A lift's ball screw stands in a bought bearing unit over a horizontal drive plate. The unit's body is too long to sit straight on the plate, because a locknut and a pulley turn just below. This part carries the unit at the right height.

- Datum: top of the drive plate, on the screw's axis
- Plate: 57 mm bore, four M6 threads on a 70 mm circle at 45°
- Unit: body 56.97 mm in diameter and 30 mm long under its flange; the flange is an 85 mm disc cut to 68 mm square, with four holes on the same circle
- The body's last 4 mm must enter the plate's bore, which centres it
- Long M6 screws pass from the flange into the plate
- Load: 6 kN downward at peak
- Indoors, near grease
- 200 needed yearly

With 30 mm of body and 4 mm wanted in the plate, the height has to be 26 mm. A plain ring does the job, turned from S235 tube so that little of the middle becomes chips.

The plate centres the unit, so the ring must not compete with it. Its bore is 57.3 mm, about 0.3 mm over the body. The outside is 84 mm, just within the flange's round corners, where the screws sit.

Four 6.6 mm holes on the 70 mm circle let the screws through, with 3 mm of metal left inside them and 3.7 mm outside. About 2,800 mm² remains in the ring's section, but the square flange covers only some 1,600 mm² of its top, so 6 kN presses there with nearly 4 MPa, still very little for S235. What matters is that the two ends are flat and parallel, since they set the screw upright. Zinc plating keeps rust off.

The model, in CadQuery:

```python
"""Support seat."""

import cadquery as cq

SUPPORT_D = 85
SUPPORT_PILOT = 57
SUPPORT_PCD = 70
SEAT_H = 26
EDGE = 0.5  # lead-in chamfers
CLEARANCE = {3: 3.4, 4: 4.5, 5: 5.5, 6: 6.6, 8: 9, 10: 11, 12: 13.5}

result = (
    cq.Workplane("XY")
    .circle((SUPPORT_D - 1) / 2)
    .circle((SUPPORT_PILOT + 0.3) / 2)
    .extrude(SEAT_H)
    .edges("%CIRCLE")
    .chamfer(EDGE)
    .faces(">Z")
    .workplane(origin=(0, 0, SEAT_H))
    .polarArray(SUPPORT_PCD / 2, 45, 360, 4)
    .hole(CLEARANCE[6])
)
```
